The back of the furnace cabinet has three equal bays, and one design of cover must close any of them: 36 a year.

Each bay is 645 mm wide between posts. Its opening runs from 55 to 2200 mm above the floor, with 40 mm rails below and above, flush with the posts' rear faces. Take that rear plane as the datum for depth. Brackets for the heaters are fixed beside some posts and end 25 mm inside it. The heaters' live straps end 71 mm inside it.

Two bays hold a pair of transformers under a deck at 442 mm. Each transformer loses 450 W, and its live terminals are 95 mm inside. Room air must enter below the deck, pass the transformers and rise behind the deck to the roof fans. A 12 mm test finger must not get in.

Outer surfaces stay under 60 °C.

One cover for all three bays means that each has the air slots, whether transformers stand behind it or not. It is 1.5 mm DC01, laser-cut, folded, spot-welded to a rib and painted, and weighs about 19 kg.

It is 641 × 2205 mm over all and laps both rails by 30 mm. Four M4 screws go into the rails.

There are 72 slots of 150 × 6 mm, or 648 cm², between 87 and 370 mm above the floor. All lie below the deck, so the air meets the transformers before it rises to the heaters. A 12 mm finger does not pass a 6 mm slot.

The long edges are folded inward to stiffen the sheet, with 2 mm to each post. They reach 18.5 mm inside the frame's rear plane, which clears the heater brackets by 6.5 mm. Each edge is folded in two lengths of about 1065 mm with a notch between them, so a brake of 1500 mm can make it.

Without a rib, the cover is too weak at these notches. They lie at mid-height, halfway between the screws, and leave only the flat sheet, 632 × 1.5 mm, to bend. Someone who leans there with 250 N puts 137 N·m on it, or 576 MPa, and DC01 yields at 280 MPa at most: the sheet alone folds inward, towards the heaters' live straps. So a rib is spot-welded up the middle of its inside, centred on the notches: a channel of 2 mm DC01, 50 mm wide, 35 mm deep and 1450 mm long. The rib alone bears that load at 112 MPa, and the softest DC01 yields at 140 MPa. It ends 36 mm short of the straps and bends about 10 mm towards them under that load. It stays above the slots and adds 2.6 kg.

The part in build123d (millimetres):

```python
"""Furnace rear cover, seen from behind: x to the right, y up, z out of the cabinet.

The origin lies on the cover's outer face, 1.5 outside the frame's rear plane, in the middle of the bay and 1127.5 above the floor.
"""

from functools import cache
from build123d import *

CUT = Mode.SUBTRACT
RIGHT, BACK, UP = Vector(1, 0, 0), Vector(0, 1, 0), Vector(0, 0, 1)


def about(middle, size):
    return (middle - size / 2, middle + size / 2)


def span(start, size):
    return tuple(sorted((start, start + size)))


def grid(us, vs):
    return [(u, v) for u in us for v in vs]


def spread(count, pitch, middle=0):
    return [middle + (k - (count - 1) / 2) * pitch for k in range(count)]


FLOOR_GAP, DECK, HEIGHT = 15, 442, 2240
POST = 50
RAIL = 40
SKIN = 1.5
FLANGE = 20
LONGEST_FOLD = 1500
PANEL_GAP = 2
COVER_LAP = 30
SILL_Z = span(FLOOR_GAP, RAIL)
DECK_Z = span(DECK, -RAIL)
TOP_Z = span(HEIGHT, -RAIL)
BASE_Z, UPPER_Z, TALL_Z = (SILL_Z[1], DECK_Z[0]), (DECK, TOP_Z[0]), (SILL_Z[1], TOP_Z[0])  # openings between rails
BASE_H, UPPER_H, TALL_H = (z[1] - z[0] for z in (BASE_Z, UPPER_Z, TALL_Z))
BASE_MID, UPPER_MID, TALL_MID = (sum(z) / 2 for z in (BASE_Z, UPPER_Z, TALL_Z))
CLEARANCE = {3: 3.4, 4: 4.5, 5: 5.5, 6: 6.6, 8: 9, 10: 11}


def cover_spots(count, pitch, opening_h):
    return grid(spread(count, pitch), spread(2, opening_h + RAIL))


FURNACE_L = 2135
REAR_BAY = (FURNACE_L - 4 * POST) / 3
REAR_COVER_SPOTS = cover_spots(2, 520, TALL_H)
REAR_RIB, REAR_RIB_T = (50, 35, 1450), 2  # width, depth and length, and gauge


def slab(w, h, z, spots=((0, 0),), mode=Mode.ADD, corner=0):
    """Rectangles about the spots, over the range z."""
    if corner:
        with BuildSketch(Plane.XY.offset(min(z))) as outline:
            with Locations(*spots):
                RectangleRounded(w, h, corner)
        extrude(outline.sketch, abs(z[1] - z[0]), dir=UP, mode=mode)
    else:
        with Locations(*[(u, v, sum(z) / 2) for u, v in spots]):
            Box(w, h, abs(z[1] - z[0]), mode=mode)


def disc(d, z, spots=((0, 0),), mode=Mode.ADD):
    """Circles about the spots, over the range z."""
    with Locations(*[(u, v, sum(z) / 2) for u, v in spots]):
        Cylinder(d / 2, abs(z[1] - z[0]), mode=mode)


def prism(outline, axis, reach, mode=Mode.ADD):
    """An outline in (y, z), (x, z) or (x, y), drawn along the axis "x", "y" or "z" over a range."""
    plane, way = {"x": (Plane.YZ, RIGHT), "y": (Plane.XZ, BACK), "z": (Plane.XY, UP)}[axis]
    extrude(Pos(way * min(reach)) * (plane * outline), abs(reach[1] - reach[0]), dir=way, mode=mode)


def folded(t, *points, radius=None):
    """The section of a folded sheet whose metal lies left of the line; the inside radius is t unless given."""
    radius, line = radius or t, [Vector(p) for p in points]
    lefts = [UP.cross(b - a).normalized() for a, b in zip(line, line[1:])]
    other = [p + (m + n) * (t / (1 + m.dot(n))) for p, m, n in zip(line, lefts[:1] + lefts, lefts + lefts[-1:])]
    outside = [m.cross(n).Z > 0 for m, n in zip(lefts, lefts[1:])]
    with BuildSketch() as section:
        with BuildLine():
            FilletPolyline(*line, radius=[radius + t * out for out in outside])
            FilletPolyline(*other, radius=[radius + t * (not out) for out in outside])
            Line(line[0], other[0])
            Line(line[-1], other[-1])
        make_face()
    return section.sketch


def channel(w, t, depth):
    return folded(t, (w / 2, -depth), (w / 2, 0), (-w / 2, 0), (-w / 2, -depth))


def side_flanges(w, t, depth, reach):
    # An edge longer than LONGEST_FOLD is notched and folded in two lengths
    start, end, middle = *reach, sum(reach) / 2
    for length in [reach] if end - start <= LONGEST_FOLD else [(start, middle - 3), (middle + 3, end)]:
        prism(channel(w, t, depth), "y", length)


def cover(opening_w, opening_h, spots):
    """A panel that laps the rails above and below an opening, its upright edges folded in between the posts."""
    w = opening_w - 2 * PANEL_GAP
    slab(w - 6 * SKIN, opening_h + 2 * COVER_LAP, (-SKIN, 0))
    side_flanges(w, SKIN, FLANGE, about(0, opening_h - 10))
    disc(CLEARANCE[4], (-SKIN, 0), spots, CUT)


@cache
def make_furnace_rear_cover():
    with BuildPart() as part:
        cover(REAR_BAY, TALL_H, REAR_COVER_SPOTS)
        slab(150, 6, (-SKIN, 0), grid(spread(3, 180), spread(24, 12, BASE_MID - TALL_MID)), CUT)
        # The rib bridges the notches in the folded edges; it is spot-welded, and drawn as one with the sheet
        w, depth, length = REAR_RIB
        prism(Pos(0, -SKIN) * channel(w, REAR_RIB_T, depth), "y", about(0, length))
    return part.part


result = make_furnace_rear_cover()
```
